If a walking robot's knee folds without power, something has to end the movement. A pin across the thigh does, with a rubber-like buffer sleeve on it. Design the pin; 200 a year.

- The thigh has two cheeks, each 11 mm thick, with 66 mm between their inner faces. Each has a reamed 12 mm hole right through for the pin.
- One cheek is in place first. The other is slid on last, by hand, and then screwed down.
- Nothing may stand out of the cheeks' outer faces.
- The buffer is 20 mm outside and 30 mm long, centred between the cheeks. Its bore can be ordered to suit.
- The pin's axis lies 48.5 mm from the knee's. The knee's peak torque is 180 N m.
- No loose fasteners, please.

The knee pushes with 180 N m / 0.0485 m = 3.7 kN, spread over the buffer's 30 mm. With the pin carried in the middle of each cheek, that bends it with 57 N m.

A 14 mm pin then sees about 210 MPa, well within 7075. This size also leaves 1 mm shoulders beside the 12 mm holes, and 3 mm of buffer all round. Drawn 14 mm bar needs turning only at its ends.

The shoulders lie 65.9 mm apart, so the closed cheeks trap the pin with 0.1 mm of play and no fastener is needed. One end is 12.04 mm and is pressed into the first cheek. The other is 11.96 mm, so the second cheek slides on by hand. Both ends stop 1 mm inside the outer faces, and have small lead-ins.

The part in CadQuery (millimetres):

```python
"""Knee stop pin. It is shut in between the thigh's two cheeks. The shin's back meets it 48 mm from the axis: the knee's peak torque bends it with about 210 MPa."""

import cadquery as cq

PRESS = 0.04
SLIP = 0.04
LEAD_IN = 0.3
FORK_X = (33, 44)
STOP_PIN = 14
PIN = 12

shoulder, end = FORK_X[0] - 0.1, FORK_X[1] - 1

result = (
    cq.Workplane("XY", origin=(0, 0, -shoulder))
    .circle(STOP_PIN / 2)
    .extrude(shoulder + FORK_X[0])
    .edges("%CIRCLE")
    .chamfer(LEAD_IN)
    .faces(">Z")
    .workplane()
    .circle((PIN + PRESS) / 2)
    .extrude(end - FORK_X[0])
    .faces(">Z")
    .edges()
    .chamfer(LEAD_IN)
    .faces("<Z")
    .workplane()
    .circle((PIN - SLIP) / 2)
    .extrude(end - shoulder)
    .faces("<Z")
    .edges()
    .chamfer(LEAD_IN)
)
```
